- Front end of a servo motor: mounts it, holds shaft seal and front bearing, leads winding heat into the machine. 400 a year, hosed down.
- Datum: mounting face, positive to the rear.
- Machine: pilot 80 j6 x 3; four M6 screws on a 100 mm circle, inserted from behind; face 100 mm square.
- A hub on the shaft stops at 0 and must turn freely.
- Seal 30 mm outside, 7 wide, from 1.8.
- Bearing 40 mm outside, from 13 to 25, carrying 645 N. It slides, pushed back by a wave washer 1.9 high on a 0.5 shim.
- Next section: 88 mm square, face at 40; spigot 82 f7, 5 long, with O-ring; four M5 screws on a 69 mm square, reaching forward to 31; a 3 mm dowel, held in this part, at 26.5 / -37.5.
- Winding ends: radius 36.6, forward to 28.4.

The part is mostly round seats on one axis, and 400 a year pays for no casting die. It is sawn from square 6061 bar, turned from both ends, then milled and drilled.

The flange is 90 mm square and 8.5 thick. Behind it the body narrows to a neck of 86, and four scoops reach in to radius 43.5 as far back as 30. A hexagon M6 head, whose corners reach in to radius 44.5, keeps 1 mm clear.

In front, a 70 mm recess goes 1.5 mm behind the mounting face, so a hub runs free. A web of 1.8 mm parts the seal from the shim. The bearing seat is 40.02, so the ring can slide; 645 N over 40 x 12 mm is only 1.3 MPa, which bare aluminium stands. The metal round the seat stays solid, as a path for heat.

The winding's room is 74 mm wide and starts at 26. The M5 threads run from 40 to 30, giving the screws 9 mm of grip.

The part in CadQuery (millimetres):

```python
"""Front shield."""

import cadquery as cq

BODY = 88
CORNER_D = 113
FRONT_L = 40
SEAM = 0.3  # chamfer round the flange's front edge and the part's rear edge
LEAD_IN = 0.5
FLANGE, FLANGE_T, FLANGE_CORNER_D = 90, 8.5, 115
PILOT_D, PILOT_L = 80, 3
PILOT_RECESS_D, PILOT_RECESS_AT = 70, 1.5  # its floor stays clear of a hub on the shaft's shoulder
BOLT_CIRCLE, BOLT_HOLE = 100, 7
NECK_D, NECK_END, NECK_R, FLANGE_ROOT_R = 86, 19, 2.5, 0.5
STEP_D, STEP_END = 99, 30
CONE_D, CONE_END = 106, 38
SCOOP_D, SCOOP_FLOOR_D, SCOOP_W = 45, 87, 13  # room for the mounting screws
SPIGOT_D = 82
SPIGOT_L = 5
RECESS_L = SPIGOT_L + 0.3
TIE_GRID = (69, 69)  # the M5 screws that hold the next section
DOWEL_PLACE = (26.5, -37.5)
DOWEL_SEAT = 2.98
DOWEL_SEAT_L = 7
FRONT_BEARING = (17, 40, 12)  # 6203, slides in its seat; 20,000 hours under its 645 N at 3,000 rpm
FRONT_BEARING_AT = 13
SEAT_PLAY = 0.02  # a bore that a bought part slides into is this much over its size
SEAL_D, SEAL_W, SEAL_AT = 30, 7, PILOT_RECESS_AT + 0.3  # DIN 3760
WAVE_HIGH = 1.9
SHIM_T = 0.5  # DIN 988
FRONT_LIP_D = 26
FRONT_ROOM_D, FRONT_ROOM_AT = 74, 26


def to_axis(points):
    """A profile closed to the z axis and revolved about it."""
    profile = [(0, points[0][1]), *points, (0, points[-1][1])]
    return cq.Workplane("XZ").polyline(profile).close().revolve(360, (0, 0, 0), (0, 1, 0))


def outline(length, width=BODY, corner_d=CORNER_D):
    """The square with turned corners."""
    return (
        cq.Workplane("XY").rect(width, width).extrude(length)
        .intersect(cq.Workplane("XY").circle(corner_d / 2).extrude(length))
    )


def recess(face=0, way=1):
    """Profile of the bore that takes a spigot, with a lead-in for the O-ring."""
    r = SPIGOT_D / 2
    return [(r + 0.4, face), (r, face + way), (r, face + way * RECESS_L)]


def level(z):
    return cq.Workplane("XY", origin=(0, 0, z))


FRONT_SEAT_R = (FRONT_BEARING[1] + SEAT_PLAY) / 2
WAVE_AT = FRONT_BEARING_AT - WAVE_HIGH
FRONT_SEAT_AT = WAVE_AT - SHIM_T
FRONT_SHIELD_PILOT = [(PILOT_D / 2 - LEAD_IN, -PILOT_L), (PILOT_D / 2, LEAD_IN - PILOT_L), (PILOT_D / 2, 0)]
FRONT_SHIELD_MOUTH = [
    (PILOT_RECESS_D / 2 + LEAD_IN, -PILOT_L), (PILOT_RECESS_D / 2, LEAD_IN - PILOT_L), (PILOT_RECESS_D / 2, PILOT_RECESS_AT),
    (SEAL_D / 2 + 0.3, PILOT_RECESS_AT), (SEAL_D / 2, PILOT_RECESS_AT + 0.9), (SEAL_D / 2, SEAL_AT + SEAL_W), (FRONT_LIP_D / 2, SEAL_AT + SEAL_W),
]
FRONT_SHIELD_BORE = [
    *recess(FRONT_L, -1), (FRONT_ROOM_D / 2, FRONT_L - RECESS_L), (FRONT_ROOM_D / 2, FRONT_ROOM_AT),
    (FRONT_SEAT_R + LEAD_IN, FRONT_ROOM_AT), (FRONT_SEAT_R, FRONT_ROOM_AT - LEAD_IN), (FRONT_SEAT_R, FRONT_SEAT_AT), (FRONT_LIP_D / 2, FRONT_SEAT_AT),
]

flange = outline(FLANGE_T, FLANGE, FLANGE_CORNER_D).faces("<Z").edges().chamfer(SEAM)
body = outline(FRONT_L - FLANGE_T).faces(">Z").edges().chamfer(SEAM).translate((0, 0, FLANGE_T))

# neck, step and cone
waist = (
    cq.Workplane("XZ")
    .moveTo(FLANGE_CORNER_D, FLANGE_T)
    .lineTo(NECK_D / 2 + FLANGE_ROOT_R, FLANGE_T)
    .tangentArcPoint((NECK_D / 2, FLANGE_T + FLANGE_ROOT_R), relative=False)
    .lineTo(NECK_D / 2, NECK_END - NECK_R)
    .tangentArcPoint((NECK_D / 2 + NECK_R, NECK_END), relative=False)
    .lineTo(STEP_D / 2, NECK_END)
    .lineTo(STEP_D / 2, STEP_END)
    .lineTo(CONE_D / 2, STEP_END)
    .lineTo(CORNER_D / 2, CONE_END)
    .lineTo(FLANGE_CORNER_D, CONE_END)
    .close()
    .revolve(360, (0, 0, 0), (0, 1, 0))
)

scoops = level(STEP_END).polarArray((SCOOP_FLOOR_D + SCOOP_D) / 2, 45, 360, 4).circle(SCOOP_D / 2).extrude(-SCOOP_W)
bolt_holes = level(FLANGE_T).polarArray(BOLT_CIRCLE / 2, 45, 360, 4).circle(BOLT_HOLE / 2).extrude(-FLANGE_T)
tie_holes = level(FRONT_L).rarray(*TIE_GRID, 2, 2).circle(5 / 2).extrude(STEP_END - FRONT_L)  # M5 through
dowel_seat = level(FRONT_L).pushPoints([DOWEL_PLACE]).circle(DOWEL_SEAT / 2).extrude(-DOWEL_SEAT_L)  # reamed into the rear face

result = (
    flange.union(body)
    .union(to_axis(FRONT_SHIELD_PILOT))
    .cut(waist)
    .cut(to_axis(FRONT_SHIELD_MOUTH + FRONT_SHIELD_BORE[::-1]))
    .cut(scoops)
    .cut(bolt_holes)
    .cut(tie_holes)
    .cut(dowel_seat)
)
```
